The hand tiller of a stacker truck tilts through 80° between two ears on a swivelling base plate; 400 ears a year are needed. Measured from the hinge axis and the tiller's middle plane, the plate's top lies 45 mm below, and the plate reaches 32 mm forward, 54 mm back and 51 mm to each side. The tiller's sides end at 35 mm, and from each a fixed hinge bush 17.8 mm in diameter stands out by 10.3 mm to a larger head. The bush turns in the ear. At either end of its tilt the tiller stands on the base plate, on feet that are flush with its sides and lie 15 to 25 mm in front of the axis or behind it. On one side a gas spring pushes with 150 N on a shoulder screw, whose M6 thread is 8 mm long, placed 22 mm behind the axis and 33 mm below it.

Both ears are the same flat plate, laser-cut from 8 mm S235 and welded to the base plate, so only one part is stocked. The gas spring's thread is simply left unused on one side.

- The 8 mm thickness takes the shoulder screw's whole thread. Set 1.5 mm from the tiller, it leaves 0.8 mm of play under the bush's head.
- The hinge hole is 18 mm, for a running fit on the 17.8 mm bush. The laser cuts it to 17.5 mm, and the two ears are reamed in line to 18 mm after welding, because welding pulls them out of line.
- The foot is 62 mm long, from 24 mm in front of the axis to 38 mm behind it. That puts metal around the gas spring's screw and stays within the base plate. The foot is welded along its outer side and both ends only: a fillet on the inner side would outgrow the 1.5 mm gap and hold the tiller's feet off the plate.
- Above the foot the plate narrows toward the hinge and ends 22 mm above the axis, with 13 mm of metal over the hole.

The part in build123d (millimetres):

```python
"""Yoke ear, with its hinge hole as reamed.

The origin lies on the hinge axis, in the middle of the ear's thickness, 40.5 mm from the tiller's middle plane; y points back and z up.
"""

from build123d import *

PIVOT_HOLE = 18
YOKE_T = 8
HINGE_H = 45
YOKE_EAR = [(-24, -HINGE_H), (38, -HINGE_H), (38, -20, 12), (16, 22, 22), (-24, 22, 22)]
GAS_FOOT = (22, -33)
Y = Vector(0, 1, 0)
CUT = Mode.SUBTRACT


def span(width, middle=0):
    return middle - width / 2, middle + width / 2


def size(pair):
    return pair[1] - pair[0]


def outline(points):
    """A sketch through points (u, v) or (u, v, corner radius)."""
    with BuildSketch() as sketch:
        Polygon(*[p[:2] for p in points], align=None)
        for u, v, radius in (p for p in points if len(p) == 3 and p[2]):
            fillet(sketch.vertices().sort_by_distance((u, v, 0))[0], radius)
    return sketch.sketch


def push(sketch, along, ends, mode=Mode.ADD):
    """Extrudes a sketch between two ends along "x" (it lies in y, z), "y" (x, z), "z" (x, y) or a plane's normal."""
    plane = {"x": Plane.YZ, "y": Plane.XZ, "z": Plane.XY}[along] if isinstance(along, str) else along
    way = Y if isinstance(along, str) and along == "y" else plane.z_dir
    extrude(Pos(way * ends[0]) * (plane * sketch), amount=size(ends), dir=way, mode=mode)


def slab(points, along, ends, mode=Mode.ADD):
    push(outline(points), along, ends, mode)


def rounds(diameter, centres, along, ends, mode=Mode.ADD):
    with BuildSketch() as sketch:
        with Locations(*centres):
            Circle(diameter / 2)
    push(sketch.sketch, along, ends, mode)


def disc(diameter, ends, along="z", mode=Mode.ADD):
    rounds(diameter, [(0, 0)], along, ends, mode)


def holes(diameter, centres, along, ends):
    rounds(diameter, centres, along, ends, CUT)


with BuildPart() as part:
    slab(YOKE_EAR, "x", span(YOKE_T))
    disc(PIVOT_HOLE, span(YOKE_T), "x", CUT)
    holes(6, [GAS_FOOT], "x", span(YOKE_T))

result = part.part
```
